- Holds the free end of a robot's cleaning roller. The owner takes it out with the roller and pulls it off to remove hair.
- Datum: inner face of the chamber's end wall, z into the chamber.
- Wall: 2 mm thick, with a notch open downward, 12.4 mm wide, whose roof is 6.1 mm above the roller's axis. Behind the face, 4 mm are free.
- Below, a rib on the removable guard ends 6.05 mm under the axis, 1 to 2.4 mm behind the face.
- Ball bearing in the roller: 4 x 9 x 4 mm, z = 2.7 to 6.7; its inner ring is about 5.6 mm outside.
- The roller's end is 20 mm across and starts at z = 2.7.
- Load: up to 12 N across the axis. The cap must not turn.
- Annual need: 30,000.

A square in a notch can't turn and needs no screw. So the cap's back is a 12 mm square, 3 mm deep, with 0.2 mm to spare on each side. It slides up into the wall from below, and the guard's rib then holds it there with 0.15 mm of play.

In front sits a disc 20 mm across. It reaches past the square on every side, and leaves a gap of only 1 mm to the roller's end, so little hair gets to the bearing.

The bearing goes on a pin that tapers from 3.98 mm at the shoulder to 3.9 mm at the tip, within 0.03 mm, so that the owner can pull it off by hand. A press fit wouldn't allow that: a mean squeeze of only 0.04 mm, or 1%, presses the acetal (2700 MPa) against the ring with about 40 MPa, and over 50 mm² at a friction of 0.15 that holds with about 300 N, where fingers on the disc manage some 50 N. The thinner pin slides on with hardly any grip, which is enough: the inner ring stands still, and in use the wall and the roller keep the cap in place. A 5.4 mm shoulder touches only the inner ring. The full 12 N bends the pin with less than 4 MPa.

Acetal suits a fit that is pulled apart often. The part is injection moulded, and the square is hollow so that it doesn't sink.

The model, in build123d:

```python
"""End cap. z = 0 is the chamber's left end."""

from build123d import *

DRAFT = 0.6
ROLLER_LENGTH = 155
CHAMBER_END = 78.2
CAP_SQUARE = 12


def rect(x0, x1, y0, y1, r=0):
    with BuildSketch() as sketch:
        with Locations(((x0 + x1) / 2, (y0 + y1) / 2)):
            if r:
                RectangleRounded(abs(x1 - x0), abs(y1 - y0), r)
            else:
                Rectangle(abs(x1 - x0), abs(y1 - y0))
    return sketch.sketch


def discs(d, *centres):
    with BuildSketch() as sketch:
        with Locations(*[centre[:2] for centre in centres or [(0, 0)]]):
            Circle(d / 2)
    return sketch.sketch


def drafted(sketch, z0, z1, taper=DRAFT, on=Location()):
    """The sketch at z0, extruded to z1. It narrows on its way by taper, or widens if that is negative."""
    neutral, solids = Plane((0, 0, z0), z_dir=(0, 0, z1 - z0)), []
    for face in sketch.faces():
        solid = Solid.extrude(Pos(0, 0, z0) * face, (0, 0, z1 - z0))
        if taper:
            solid = solid.draft([wall for wall in solid.faces() if abs(wall.normal_at().Z) < 0.5], neutral, taper)
        solids.append(on * solid)
    return solids


def pad(sketch, z0, z1, taper=DRAFT, on=Location()):
    add(drafted(sketch, z0, z1, taper, on))


def pocket(sketch, z0, z1, taper=DRAFT, on=Location()):
    add(drafted(sketch, z0, z1, taper, on), mode=Mode.SUBTRACT)


half, seat = CAP_SQUARE / 2, CHAMBER_END - ROLLER_LENGTH / 2 + 2
with BuildPart() as part:
    pad(rect(-half, half, -half, half, 1), 0.1, -2.9, 0)
    pad(discs(20), 0.1, 1.7, 0)
    pad(discs(5.4), 1.7, seat, 0)
    pad(discs(3.98), seat, seat + 4)  # slides into the bearing, and pulls out by hand
    pocket(rect(-half + 1.6, half - 1.6, -half + 1.6, half - 1.6), -2.9, 0.1, 0)

result = part.part
```
